The suction header of a vacuum table ends, on each side, in a short piece beyond the last tee. It carries the header's clip and takes the end fitting: a closed cap on one side, the pump's elbow on the other.

All distances run outward from the last tee's middle:
- tee socket, 63.2 mm bore, from 25 to 62.5 mm;
- clip for a 63 mm pipe, 20 mm wide, centred at 80 mm;
- end fitting, which slips 25 mm over the part's outer end; the elbow then reaches 74 mm past that end;
- a leg's face at 230 mm, which the elbow must not touch.

At the pump's end it carries the air of four branches, each narrowed to 28 mm. Outside pressure exceeds inside by up to 0.1 MPa. Joints are permanent. 300 a year.

Three things share this short length: a socket, a clip and a cap. The clip ends at 90 mm from the tee's middle and the fitting needs 25 mm, so the part must reach at least 115 mm. I take 120 mm, which leaves 5 mm between clip and fitting. Less the 25 mm at which the socket's floor lies, the cut length is 95 mm. The elbow then ends at 194 mm, 36 mm short of the leg.

The pipe is PVC, solvent welded into tee and fitting, with the 63 mm outside diameter that they ask for. As pressure pipe, that diameter comes with a wall of 3, 3.8 or 4.7 mm; 4 mm is not a stock size. I take 3 mm, which leaves a 57 mm bore: 2552 mm², a little more than the 2463 mm² of four 28 mm branches together. With 3.8 mm it would be 2411 mm², 2% less than theirs. Against flattening, 2 x 3000/0.86 x (3/60)³ gives 0.87 MPa, over eight times the vacuum.

It is sawn square from stock pipe. Both ends are then deburred and bevelled outside, about 3 mm long at 15°, or their edges scrape the cement out of the sockets; the bevels are not drawn.

The part in CadQuery (millimetres):

```python
"""Header stub, along z. z = 0 is its end on the tee socket's floor, 25 mm out from the tee's middle."""

import cadquery as cq


class Tee:
    """A reducing tee, ISO 727: its two pipes, and how far from its middle they stop."""

    def __init__(self, run, branch, stop, rise):
        self.run = run
        self.branch = branch
        self.stop = stop
        self.rise = rise


VALVE_PITCH = 260
VALVE_Y = [k * VALVE_PITCH for k in (-1.5, -0.5, 0.5, 1.5)]
HEADER, HEADER_WALL, HEADER_LENGTH = 63, 3, 1020  # stock pressure pipe, 63 x 3
NIPPLE = 40
HEADER_TEE = Tee(HEADER, NIPPLE, 25, 33)


def pipe(d, wall, length, plane="XY"):
    return cq.Workplane(plane).circle(d / 2).circle(d / 2 - wall).extrude(length)


d = HEADER
wall = HEADER_WALL
length = HEADER_LENGTH / 2 - VALVE_Y[-1] - HEADER_TEE.stop

result = pipe(d, wall, length)
```
